A chain guard's steel back plate has to be held off a bearing plate by one short piece between them.

Datum: the lower sprocket's axis, on the bearing plate's front face.

- The bearing plate is 9.5 mm steel. Around the fixing point it is flat from 40 mm left to 77 mm right of the axis, and up to 160 mm above it.
- The guard's back plate is 2.3 mm steel, parallel to it, with a gap of 11.2 mm.
- The back plate has a 40 mm round opening, 120 mm above the axis, through which tools can reach.
- The back plate's hole for the lower sprocket's hub reaches 36 mm above the axis.
- Load: someone leaning on the guard's top with 100 N, 231 mm above the opening's centre.
- Indoors, painted surroundings. Five a year.

An 11.2 mm slice of 50.8 mm square tube fills the gap and needs only two saw cuts. It is welded to the bearing plate first, and then to the back plate through the opening: the bore is 44.5 mm across, so at the middle of each side its edge lies only 2 mm outside the 40 mm opening.

A row of small spacers round the opening would have to be welded from the narrow gap.

Centred 120 mm up, the tube spans 95 to 145 mm above the axis. That stays on the flat of the bearing plate and clear of the sprocket's hub. The leaning load gives 100 x 231 = 23 N m on a section modulus of about 8,400 mm³, or 2.7 MPa. The S235 tube is welded and painted with its neighbours.

The part in CadQuery (millimetres):

```python
"""Guard stay. The origin is on the tube's axis at the bearing plate's front face, 120 above the lower sprocket's axis; z points to the guard."""

import cadquery as cq

T10 = 9.53
T2 = 2.28
WALL = 3.175  # of all steel tubes
CHAIN_Y = 275
MOTOR_Y = 400
MOTOR_BASE_W = 172
STEADY_Y = MOTOR_Y - MOTOR_BASE_W / 2  # the bearing plate's back face
GUARD_W = 32
PEDESTAL = 50.8


def tube(width, height, length):
    bore = (
        cq.Workplane("XY")
        .rect(width - 2 * WALL, height - 2 * WALL)
        .extrude(length)
        .edges("|Z")
        .fillet(WALL)
    )
    return (
        cq.Workplane("XY")
        .rect(width, height)
        .extrude(length)
        .edges("|Z")
        .fillet(2 * WALL)
        .cut(bore)
    )


def make_guard_stay():
    return tube(PEDESTAL, PEDESTAL, STEADY_Y - T10 - CHAIN_Y - GUARD_W / 2 - T2)


result = make_guard_stay()
```
